At the end of a light robot forearm, this piece ties two side plates together and carries one bearing of the wrist. Datum: the middle of its screw line, which runs across the forearm; depth counts from the near plate's inner face.

- Side plates: inner faces 24 apart; each has two countersunk M4 holes on the screw line, 13 either side of its middle. The near plate ends 6.5 ahead of the line, 2 short of the bearing, which stands 0.1 into that plate's depth.
- Wrist axis: 12.5 straight ahead of the datum, square to the plates.
- Bearing: 8 outside, 4 wide, with a 9.5 × 0.9 flange on the wrist's side at depth 3 to 3.9.
- A hub with a rounded back of 11 radius turns about the wrist axis beyond the bearing.
- A servo's top, 13 wide, reaches 3.2 in from the far plate and passes over the piece.
- Bearing load: 115 N, roughly along the forearm, if the arm stalls sideways while it reaches to the ground.
- Outdoors; one a year.

Spacer and bearing carrier could be two pieces, but then the wrist axis would depend on the joint between them. I mill both from one block of 6061-T6, with the outline and bearing seat cut from the same side.

The bar is 8 × 42 × 24, tapped M4 in both ends. From its near end a 3 mm ear reaches out to the wrist axis, so the bearing's flange lies on the ear's inner face. The ear has a 7.5 radius round a 7.99 press seat. Through the seat about 7 × 3 = 21 mm² remains, and 115 N gives under 6 MPa. Fillets of 3.5 join ear and bar.

Beyond the ear, a scallop of 13 radius clears the hub's back by 2 and still leaves 3.5 of bar at its thinnest. At the far end a slot 14 wide and 3.7 deep clears the servo's top by 0.5.

The part in CadQuery (millimetres):

```python
"""Wrist block. The forearm's end block, with an ear for the wrist bearing, a scallop for the hub and a slot for the servo's top."""

import cadquery as cq

PITCH = {4: 0.7}  # ISO metric coarse
EDGE = 0.4  # lead-in on bores, spigots and shaft ends
PRESS = 0.01  # interference at bearing rings
PIVOT_SEAT = 8 - PRESS  # F693
WRIST_WIDTH, WRIST_TOP = 13, 5
SERVO_BOSS = 1.2
PLATE = 3  # aluminium plate of the arm
FORE_L = 72
FORE_HALF = 15
LINK_W = 42
BLOCK_T = 8
BLOCK_SCREW = 13
FORE_BLOCK_X = (-22.5, 59.5)
EAR_R = 7.5
SCALLOP_R = 13
FORE_BLOCK_L = 2 * (FORE_HALF - PLATE)


def tapped_hole(d, depth):
    """A blind thread, up from z = 0. It has two pitches of core hole and the drill's point under it."""
    core, core_depth = d - PITCH[d], depth + 2 * PITCH[d]
    return (
        cq.Workplane("XZ")
        .polyline([(0, 0), (d / 2, 0), (d / 2, depth), (core / 2, depth), (core / 2, core_depth), (0, core_depth + 0.3 * core)])
        .close()
        .revolve(360, (0, 0, 0), (0, 1, 0))
    )


EAR_X, EAR_FILLET = FORE_L - FORE_BLOCK_X[1], 3.5
WRIST_SLOT = (WRIST_WIDTH + 1, WRIST_TOP + SERVO_BOSS - PLATE + 0.5)

ear = (
    cq.Workplane("XY")
    .moveTo(0, -EAR_R)
    .lineTo(EAR_X, -EAR_R)
    .threePointArc((EAR_X + EAR_R, 0), (EAR_X, EAR_R))
    .lineTo(0, EAR_R)
    .close()
    .extrude(PLATE)
)
outline = (
    cq.Workplane("XY")
    .rect(BLOCK_T, LINK_W)
    .extrude(PLATE)
    .union(ear)
    .edges("|Z")
    .edges(cq.selectors.BoxSelector((BLOCK_T / 2 - 0.1, -EAR_R - 1, -1), (BLOCK_T / 2 + 0.1, EAR_R + 1, PLATE + 1)))
    .fillet(EAR_FILLET)
)
outline = (
    cq.Workplane("XY", origin=(EAR_X, 0, PLATE))
    .add(outline.val())
    .pushPoints([(0, 0)])
    .cskHole(PIVOT_SEAT, PIVOT_SEAT + 2 * EDGE, 90)
)

scallop = cq.Workplane("XY").center(EAR_X, 0).circle(SCALLOP_R).extrude(FORE_BLOCK_L)
bar = cq.Workplane("XY").rect(BLOCK_T, LINK_W).extrude(FORE_BLOCK_L).cut(scallop)

slot = cq.Workplane("XY", origin=(0, 0, FORE_BLOCK_L)).rect(BLOCK_T, WRIST_SLOT[0]).extrude(-WRIST_SLOT[1])
screws = (
    tapped_hole(4, 8.5)
    .translate((0, BLOCK_SCREW, 0))
    .mirror("XZ", union=True)
    .mirror("XY", (0, 0, FORE_BLOCK_L / 2), union=True)
)

result = outline.union(bar).cut(slot).cut(screws)
```
